A thin tube braces the two front legs of a drone. Each end is bolted flat under a plastic bracket, and the bolt would squash the tube. This part goes inside the end to prevent that.

- The brace is 16 mm outside and 14 mm inside. It is straight for the first 38 mm.
- An M4 bolt crosses it 12 mm from its end.
- The bolt, drawn to 2 N m, clamps with about 2.5 kN, for good.
- The part is put in before the bolt, and must not slide or turn while the brace is being fitted.
- Landing shocks; rain and washing water.
- Needed: 400 a year.

The bolt's 2.5 kN must pass from one tube wall to the other through solid metal, so the plug is a plain 6061 cylinder, turned from bar and cross-drilled.

It is 13.6 mm across. In the 14 mm bore that leaves 0.2 mm all round for adhesive, which holds it in place until the bolt goes in and seals the gap. The squeeze crosses this film too: where it is soft or missing, the tube's walls can give by up to 0.4 mm in all, and the bolt goes slack. So the adhesive is a stiff, gap-filling epoxy, spread all round and fully cured before the bolt is tightened.

The length is 24 mm, twice the bolt's distance from the tube's end. The 4.5 mm hole then lies exactly in the middle. The plug can go in either way round, and with its face flush with the tube's end its hole lies at the right depth. A greased 4.4 mm pin through tube and plug sets the turn as well, and stays in until the adhesive has set. It stays well inside the straight 38 mm. Edges are tumbled; nothing else is needed.

The model, in build123d:

```python
"""Brace plug. Bonded in the brace's end, it carries the bolt's squeeze."""

from build123d import *

CLEAR_M4 = 4.5
BRACE_D = 16
BRACE_WALL = 1
BRACE_BOLT = 12


def across(x, y, z, way):
    """A place whose z points along way."""
    return Location(Plane((x, y, z), z_dir=way))


PLUG_D = BRACE_D - 2 * BRACE_WALL - 0.4

with BuildPart() as part:
    Cylinder(PLUG_D / 2, 2 * BRACE_BOLT)
    with Locations(across(0, 0, 0, (1, 0, 0))):
        Hole(CLEAR_M4 / 2)

result = part.part
```
